The tray that carries a drone's camera meets an upright cheek plate along each side, and a rail in each corner joins the two; at two per aircraft, 60 are needed a year. Taking the corner and the rail's mid-length as datum, the cheek has M3 clearance holes 3 mm above the tray and 24 mm either way along it, and the tray has its own 4 mm in from the cheek and 14 mm either way. A small electronics box stands on the tray 10.5 mm from the cheek, and each rail carries half of the 12 N payload.

Six newtons, through two screws into the rail and two out of it, is a light load. What counts is a square corner and enough thread, which plain flat bar gives: 8 x 6 mm 6061, sawn to 60 mm, tapped in a jig and anodised. A bent flange on the sheet would save the piece, but 1.5 or 2 mm of metal holds little M3 thread.

The 8 mm side lies on the tray and leaves 2.5 mm to the electronics box. The bar's middle falls 4 mm from the cheek and 3 mm above the tray, so every hole lies on the centre line of a face.

Two M3 threads go through the width, 24 mm from the middle, and two through the height, at 14 mm. The 10 mm between them keeps the crossing holes apart. The outer ones sit 6 mm from the ends. The rail is symmetrical, so it fits either side.

The part in CadQuery (millimetres):

```python
"""Tray rail. Its origin is the bar's middle, 4 mm in from the cheek and 3 mm above the tray; y runs along the bar and z points up."""

import cadquery as cq

M3 = 3
RAIL_WIDTH = 8
RAIL = 6
RAIL_LENGTH = 60
RAIL_SIDE_HOLES = (-24, 24)
RAIL_FLOOR_HOLES = (-14, 14)

side_holes = (
    cq.Workplane("YZ")
    .pushPoints([(y, 0) for y in RAIL_SIDE_HOLES])
    .circle(M3 / 2)
    .extrude(RAIL_WIDTH, both=True)
)
floor_holes = (
    cq.Workplane("XY")
    .pushPoints([(0, y) for y in RAIL_FLOOR_HOLES])
    .circle(M3 / 2)
    .extrude(RAIL, both=True)
)

result = cq.Workplane("XY").box(RAIL_WIDTH, RAIL_LENGTH, RAIL).cut(side_holes).cut(floor_holes)
```
